- Job: the middle section of a compressor's air tank, lying level. It also carries the pump on top.
- Ends: two dished steel ends, 237 mm outside, 2.5 mm thick, butt-welded on. Together they hold 4 L; the whole tank must hold at least 16 L.
- Datum: mid-length, on the tank's axis.
- Ports on one side, level with the axis: a 30 mm boss 95 mm from the middle and a 20 mm riser 10 mm from it, toward the same end. A 22 mm drain boss sits at the bottom, in the middle. All are welded in.
- Two 25 mm frame tubes cross underneath, 125 mm each side of the middle, and are welded to it.
- Length available: 350 mm.
- Load: 8 bar in service, 12 bar at test. Steel vessels need a wall of at least 2 mm.
- Condensed water stands inside.
- 20,000 a year.

The ends set the diameter, so length and wall are left to choose.

At 294 mm long and 232 mm inside, the shell holds 12.4 L, which brings the tank to 16.4 L. The frame tubes reach 137.5 mm from the middle, so each end seam at 147 mm stays 9.5 mm clear of them.

The wall is 2.5 mm. Hoop stress is 0.8 × 118.5 / 2.5 = 38 MPa at 8 bar and 57 MPa at test, far below the 235 MPa yield. Strength would allow less, but the rule asks for 2 mm and standing water needs something to rust. Equal thickness also makes the butt joint flush inside, with no ledge to hold water.

Material is P235S, a steel for simple pressure vessels. The ports are punched in the flat sheet, which is then rolled and closed with one seam. Each port is 0.3 mm larger than its fitting, so the fitting drops in for welding. Rolling narrows a hole at the inner face, a round 30.3 mm one to 29.9 mm, so each is punched 0.4 mm longer round the shell than along it.

CAD program (OpenSCAD, mm):

```openscad
// Tank shell.

$fn = 96;
SHELL_FN = 360;

SHEET = 2.5;
SHELL_R = 118.5;
SHELL_HALF = 147;
BOSS_D = 30;
DRAIN_D = 22;
RISER_D = 20;
WELD_PLAY = 0.3;
CHECK_Y = 95;
SWITCH_Y = 10;

SHELL_PORTS = [[180, CHECK_Y, BOSS_D], [180, SWITCH_Y, RISER_D], [270, 0, DRAIN_D]];  // angle from +x, y, boss

module shell() {
    difference() {
        rotate([90, 0, 0])
            linear_extrude(2 * SHELL_HALF, center = true)
                difference() {
                    circle(SHELL_R, $fn = SHELL_FN);
                    circle(SHELL_R - SHEET, $fn = SHELL_FN);
                }
        for (p = SHELL_PORTS)
            port(p[0], p[1], p[2]);
    }
}

module port(angle, y, d) {
    translate([0, y, 0])
        rotate([0, 90 - angle, 0])
            cylinder(h = 2 * SHELL_R, d = d + WELD_PLAY);
}

shell();
```
